- Holds a metal bar to a drilled lens in rimless glasses. It stands on the back of the bar and is pushed once into a nylon-lined hole.
- The bar is round beta titanium wire, 1.0 mm in some places and 1.3 mm in others; one pin must suit both, and is welded on.
- The back of the bar touches the lens front. From there, the nylon bore is 0.68 mm wide and 3.3 mm deep in the thinnest lens.
- The lens hole is 1.4 mm wide and opens to 1.6 mm over its front 0.1 mm. The nylon tube in it is trimmed flush with the lens front, so a foot wider than the bore must stay in front of the nylon or press into its end.
- Pull-out load: 10 N, with the nylon kept under about 20 MPa.
- Sweat gets in; no nickel.
- 320,000 a year.

At 320,000 a year the pin suits a header better than a lathe. One blow on beta titanium wire forms the foot and its saddle, and a formed wheel then grinds all the barbs at once.

Five barbs, 0.78 mm across, slope toward the tip and stand square toward the foot, so they slide in and resist coming out. Beyond the 0.68 mm bore they offer just under π/4 × (0.78² − 0.68²) × 5 = 0.57 mm², which puts about 18 MPa on the nylon at 10 N. Between them the pin narrows to 0.6 mm, giving the displaced nylon somewhere to go. The tip is chamfered by 0.1 mm to find the bore.

The foot's rim, 1.3 mm across, stays just in front of the lens. Only the cone behind it enters the 1.6 mm mouth, by 0.08 mm once the weld has sunk the saddle's floor 0.02 mm into the bar, and presses into the end of the nylon, which can spread into the flare. Its saddle, 0.55 mm in radius, straddles either wire and centres the pin for welding. With the saddle seated, the 3.5 mm pin ends 3.3 mm behind the lens front.

The part in OpenSCAD (millimetres):

```openscad
// Ribbed pin, along y from foot to tip. The weld sinks the saddle's floor 0.02 into the bar,
// so the lens front is at y = SADDLE_DEPTH + 0.02.

$fn = 96;

PIN_D = 0.7;
PIN_L = 3.5;
LEAD_IN = 0.1;

// one-way barbs; the nylon that they displace has room at their roots
RIB_D = 0.78;
RIB_ROOT_D = 0.6;
RIB_LAND = 0.05;
RIB_L = 0.25;
RIB_PITCH = 0.5;
RIBS = 5;

FOOT_D = 1.3;
FOOT_RIM = 0.15;
FOOT_H = 0.26;

// the foot straddles its bar, so the weld's seam is shut all round
SADDLE_R = 0.55;
SADDLE_DEPTH = 0.16;

neck = PIN_L - RIBS * RIB_PITCH;
profile = [
    [0, 0],
    [FOOT_D / 2, 0],
    [FOOT_D / 2, FOOT_RIM],
    [PIN_D / 2, FOOT_H],
    [PIN_D / 2, neck],
    for (i = [0 : RIBS - 1])
        let (y = neck + i * RIB_PITCH, lead_in = i == RIBS - 1 ? LEAD_IN : 0)
        each [
            [RIB_D / 2, y],
            [RIB_D / 2, y + RIB_LAND],
            [RIB_ROOT_D / 2, y + RIB_L],
            [RIB_ROOT_D / 2, y + RIB_PITCH - lead_in],
        ],
    [RIB_ROOT_D / 2 - LEAD_IN, PIN_L],
    [0, PIN_L],
];

module saddle() {
    translate([0, SADDLE_DEPTH - SADDLE_R, 0])
        rotate([0, 90, 0])
            cylinder(h = 2 * FOOT_D, r = SADDLE_R, center = true);
}

module pin() {
    difference() {
        rotate([-90, 0, 0])
            rotate_extrude()
                polygon(profile);
        saddle();
    }
}

pin();
```
